Design the wheel that takes the motor's motion to the middle shaft of an extruder gearbox. Distances run forward from the motor's face.

- Motor pinion: 27 teeth, module 0.3, 20 degrees, no shift, thinned by 0.025 mm; from 2.5 to 7.5. Axes 11.4 mm apart; play in the motor's pilot can bring them 0.025 mm closer.
- Middle shaft: seat 4.02 mm across. Its own pinion, 8.3 mm across the tips, begins at 10.3 and can serve as a stop.
- Housing floor and bearing: at 5.2.
- Output gear: 27.7 mm across, its axis 17 mm from this shaft, beginning at 11.1.

The speed must drop by 49:27. Torque on this shaft is 0.09 N m, reversing. Keep 0.03 to 0.1 mm of play in the mesh. Quantity: 5,000 a year.

The ratio and the 27-tooth pinion call for 49 teeth of module 0.3. At nominal size, the play could become small when the motor sits off centre. The teeth are therefore shifted by -0.1 and thinned by 0.025 mm. That gives 0.07 mm of play, and about 0.05 mm with the axes 0.025 mm closer.

The toothed rim is 2 mm wide and stops 0.3 mm short of the housing floor. So thin a disc would sit poorly on its shaft, so a hub 7 mm across and 2.8 mm long is added. The hub butts against the shaft's pinion, which sets the wheel's position. It ends 0.8 mm before the output gear, which overlaps it.

The 4 mm bore gives a press fit of 0.02 mm over 4.8 mm. The wheel is turned and hobbed from 42CrMo4. Made apart from the shaft, it leaves the hob free to run out on both gears.

The part in FreeCAD (millimetres):

```python
"""Compound wheel.

z = 0 is the rim's front face, 7.5 mm forward of the motor's face; Z points back toward the motor.
"""

from math import acos, cos, pi, radians, sin, tan
import FreeCAD as App
import Part
from FreeCAD import Vector

COMPOUND_WHEEL = (0.3, 49, -0.1, 0.025)
WHEEL_W = 2
WHEEL_HUB = (7, 2.8)
PINION_SHAFT_D = 4


def teeth(module, count, shift, thinning):
    """Outline of a 20 degree involute spur gear with a tooth on +X."""
    pitch, pressure = module * count / 2, radians(20)
    base, tip, root = pitch * cos(pressure), pitch + module * (1 + shift), pitch - module * (1.25 - shift)
    half = (module * (pi / 2 + 2 * shift * tan(pressure)) - thinning) / (2 * pitch) + tan(pressure) - pressure
    middle = 0.6 * root + 0.4 * tip

    def polar(r, angle):
        return Vector(r * cos(angle), r * sin(angle), 0)

    def flank(r, side, turn):
        roll = acos(base / r)
        return polar(r, turn + side * (half - tan(roll) + roll))

    outline = []
    for k in range(count):
        turn = 2 * pi * k / count
        following = 2 * pi * (k + 1) / count
        outline += [
            Part.Arc(flank(root, -1, turn), flank(middle, -1, turn), flank(tip, -1, turn)).toShape(),
            Part.Arc(flank(tip, -1, turn), polar(tip, turn), flank(tip, 1, turn)).toShape(),
            Part.Arc(flank(tip, 1, turn), flank(middle, 1, turn), flank(root, 1, turn)).toShape(),
            Part.Arc(flank(root, 1, turn), polar(root, turn + pi / count), flank(root, -1, following)).toShape(),
        ]
    return Part.Wire(outline)


gear = COMPOUND_WHEEL
width = WHEEL_W
bore = PINION_SHAFT_D
hub = WHEEL_HUB

wheel = Part.Face(teeth(*gear)).extrude(Vector(0, 0, width))
wheel = wheel.fuse(Part.makeCylinder(hub[0] / 2, hub[1], Vector(0, 0, -hub[1])))
wheel = wheel.cut(Part.makeCylinder(bore / 2, hub[1] + width + 2, Vector(0, 0, -hub[1] - 1)))

result = wheel
Part.show(result)
```
